Technicians change a lithium cell through an opening in the steel connector plate at the back of a robot's base. Design the lid. The opening is 64 mm wide and 23 mm high, and its centre is the datum.

Behind the 2 mm plate stand two posts with M3 threads at (±39, 0), reached through 3.4 mm holes in the plate. They carry the upper edge of the circuit board. Two more screws hold its lower edge at (±39, −18.5). Their heads are 5.7 mm across and must stay in place while the lid is off. The base is IP40, so no 1 mm wire may get in. There is no load apart from handling, and the kiosk is indoors. We need 300 lids a year.

A flat lid is enough, as IP40 asks only for gaps under 1 mm and no water seal. It is 90 × 29 mm, so it laps the opening by 3 mm above and below and by 13 mm at the ends, where the screws are.

The height is limited by the lower board screws. Their heads begin 15.6 mm below the centre and the lid ends at 14.5 mm, so it comes off without touching them.

Two 3.4 mm holes at ±39 mm use the board's upper posts, which saves separate threads in a 2 mm plate. With the lid off, the lower screws still hold the board.

It is laser cut from 2 mm S235 and zinc plated, with 5 mm corner radii.

The model, in CadQuery:

```python
"""Battery hatch."""

import cadquery as cq

CLEAR = {2.5: 2.9, 3: 3.4, 4: 4.5, 5: 5.5, 6: 6.6}
SHEET = 2
BATTERY_BOARD_HOLES = [(x, y) for y in (-12.5, 6) for x in (39, -39)]
HATCH = (90, 29)

result = (
    cq.Workplane("XY")
    .box(*HATCH, SHEET, centered=(True, True, False))
    .edges("|Z")
    .fillet(5)
    .faces(">Z")
    .workplane(origin=(0, 0, SHEET))
    .pushPoints([(x, 0) for x, _ in BATTERY_BOARD_HOLES[2:]])
    .hole(CLEAR[3])
)
```
